A coil weighing a few grams must hang from the lever arm of an analytical balance, inside a closed magnet. Heights run down from the arm's underside, on the coil's axis, where an M3 screw comes through the arm. The coil is 26.6 mm inside, 29.6 mm outside and 6 mm high, with its middle 19 mm down. Inside it stands a pole piece 24 mm across, and outside a bore of 32 mm; neither may be touched while the arm moves 0.25 mm each way.

Steel covers lie between 8 and 11 mm down. They are two halves, slid in from left and right once the coil is in place, and are open only at two notches, in front and behind, each 11 mm wide and from 11 to 16 mm off the axis. The coil pushes with up to 0.3 N, and its position must not creep. The part should be light and non-magnetic. One goes in each of 3,000 balances a year.

The coil needs a thin, true ring, but only two narrow legs can pass the covers. I turn a thin cup from 6061-T6 bar, then mill its sides away above the coil. Plastic would be lighter but creeps.

The ring is 25.2 mm inside and 26.5 mm outside, a wall of 0.65 mm, and clears the pole piece by 0.6 mm all round. The coil slides on with 0.1 mm of play for adhesive and sits on a flange 0.8 mm thick. The flange is 29.6 mm across, no wider than the coil, so 1.2 mm remains to the outer bore.

The ring runs on 2 mm above the coil, unbroken, to stay round. From there two legs 6 mm wide rise through the notches, with 2.5 mm free on each side, to a bridge 4 mm thick. The bridge has an M3 thread on the axis, so one screw holds it to the arm. At 0.3 N strength isn't in question; stiffness and true running are.

CAD program (build123d, mm):

```python
"""Coil carrier. A thin tube for the coil, hung by two legs from a bridge above the covers.

z points up along the coil's axis, and the arm's underside is at z = 58.
"""

from math import radians, tan
from build123d import *

ARM_Z = 58
CARRIER_BORE = 25.2
CARRIER_D = 26.5
COIL_D = 29.6
COIL_Z = (36, 42)
BRIDGE_W = 6


def rect(x0, x1, y0, y1):
    return [(x0, y0), (x1, y0), (x1, y1), (x0, y1)]


def stack(*levels):
    """A ruled loft through (outline, z) levels."""
    return Solid.make_loft([Wire.make_polygon([(x, y, z) for x, y in outline]) for outline, z in levels], ruled=True)


def grown(outline, by):
    """An anticlockwise outline with each side moved outward."""
    normals = [Vector(b[1] - a[1], a[0] - b[0]).normalized() for a, b in zip(outline, outline[1:] + outline[:1])]
    moves = [(m + n) * (by / (1 + m.dot(n))) for m, n in zip(normals[-1:] + normals, normals)]
    return [(x + m.X, y + m.Y) for (x, y), m in zip(outline, moves)]


def prism(outline, z0, z1, draft=0):
    """An outline drawn at z0 and carried to z1, narrowing by the draft."""
    return stack((outline, z0), (grown(outline, -abs(z1 - z0) * tan(radians(draft))), z1))


def turned(profile):
    """A closed (r, z) profile revolved about z."""
    with BuildPart() as body:
        with BuildSketch(Plane.XZ):
            with BuildLine():
                Polyline(*profile, close=True)
            make_face()
        revolve()
    return body.part


BRIDGE_LOW, CARRIER_LOW, CARRIER_RIM = ARM_Z - 4, COIL_Z[0] - 0.8, COIL_Z[1] + 2

with BuildPart() as carrier:
    add(turned([(CARRIER_BORE / 2, CARRIER_LOW), (COIL_D / 2, CARRIER_LOW), (COIL_D / 2, COIL_Z[0]), (CARRIER_D / 2, COIL_Z[0]), (CARRIER_D / 2, ARM_Z - 1),
                (CARRIER_D / 2 - 0.3, ARM_Z), (1.5, ARM_Z), (1.5, BRIDGE_LOW), (CARRIER_BORE / 2, BRIDGE_LOW)]))  # M3
    add([prism(rect(x, x + 20, -20, 20), CARRIER_RIM, ARM_Z) for x in (BRIDGE_W / 2, -BRIDGE_W / 2 - 20)], mode=Mode.SUBTRACT)

result = carrier.part
```
